- Mounts the servo motor that bends a robot's wrist, across the forearm, and sets its belt's tension.
- Datum: the motor's axis; u runs along the forearm.
- Seat: the floor of a pocket 70 mm long and 46 mm wide, with M4 threads at u ±27 mm. A 44 mm long opening between them passes the motor.
- Motor: 40 mm square, with a 30 mm pilot and clearance holes for four M3 on a 46 mm circle; screwed from its own side.
- The driven pulley's axis is 127 mm away, 12° off the u direction. The motor must move 1 mm each way.
- Peak belt pull: 34 N.
- Quantity: 100 a year.

The motor hangs through the opening, so the plate only has to bridge it. A rectangle of 66 × 42 mm does this and bears 11 mm on the seat at each end. It leaves 2 mm of the pocket free all round, which covers the 1 mm of movement.

I mill it from 6061-T6, 5 mm thick. That gives the motor's M3 screws 5 mm of thread, and a 30 mm bore centres the pilot.

The two M4 slots run along the forearm and not exactly along the belt. At 12° this loses little: 1 mm of slide changes the centre distance by cos 12° = 0.98 mm. In return the plate is symmetrical and the slots stay in line with the pocket.

Two screws are enough for 34 N. The corners have a 4.5 mm radius, so they clear the pocket's milled corners.

CAD program (FreeCAD, mm):

```python
"""J5 motor plate."""

import math
import FreeCAD as App
import Part
from FreeCAD import Vector

CLEAR = {3: 3.4, 4: 4.5, 5: 5.5, 6: 6.6, 10: 11}


def polar(r, degrees, about=(0, 0)):
    return about[0] + r * math.cos(math.radians(degrees)), about[1] + r * math.sin(math.radians(degrees))


def ring(pcd, count, start=0, about=(0, 0)):
    return tuple(polar(pcd / 2, start + 360 * k / count, about) for k in range(count))


def grid(us, vs):
    return tuple((u, v) for u in us for v in vs)


W50 = {"pcd": 46, "screw": 3, "pilot": 30}
SMALL_PLATE_T = 5
J5_SLOTS = grid((-27, 27), (0,))


def slot_tool(travel, d, thick):
    x, r = travel / 2, d / 2
    outline = Part.Wire([
        Part.LineSegment(Vector(-x, -r, 0), Vector(x, -r, 0)).toShape(),
        Part.Arc(Vector(x, -r, 0), Vector(x + r, 0, 0), Vector(x, r, 0)).toShape(),
        Part.LineSegment(Vector(x, r, 0), Vector(-x, r, 0)).toShape(),
        Part.Arc(Vector(-x, r, 0), Vector(-x - r, 0, 0), Vector(-x, -r, 0)).toShape(),
    ])
    return Part.Face(outline).extrude(Vector(0, 0, thick))


def motor_plate(motor, thick, corners, slots, screw, travel, way=0):
    """The motor lies under z = 0; the slots let it slide by travel, along way, to tighten its belt."""
    points = [Vector(x, y, 0) for x, y in corners]
    plate = Part.Face(Part.makePolygon(points + points[:1])).extrude(Vector(0, 0, thick))
    plate = plate.makeFillet(4.5, [e for e in plate.Edges if e.BoundBox.ZLength > thick / 2])

    tools = []
    for x, y in slots:
        slot = slot_tool(travel, CLEAR[screw], thick)
        slot.rotate(Vector(0, 0, 0), Vector(0, 0, 1), way)
        slot.translate(Vector(x, y, 0))
        tools.append(slot)

    r, lead = motor["pilot"] / 2, 0.3
    tools.append(Part.makeCylinder(r, thick))
    tools.append(Part.makeCone(r, r + lead, lead, Vector(0, 0, thick - lead)))

    for x, y in ring(motor["pcd"], 4, 45):
        tools.append(Part.makeCylinder(motor["screw"] / 2, thick, Vector(x, y, 0)))

    for tool in tools:
        plate = plate.cut(tool)
    return plate.removeSplitter()


def box_corners(x, y):
    return (-x, -y), (x, -y), (x, y), (-x, y)


result = motor_plate(W50, SMALL_PLATE_T, box_corners(33, 21), J5_SLOTS, 4, 2)
Part.show(result)
```
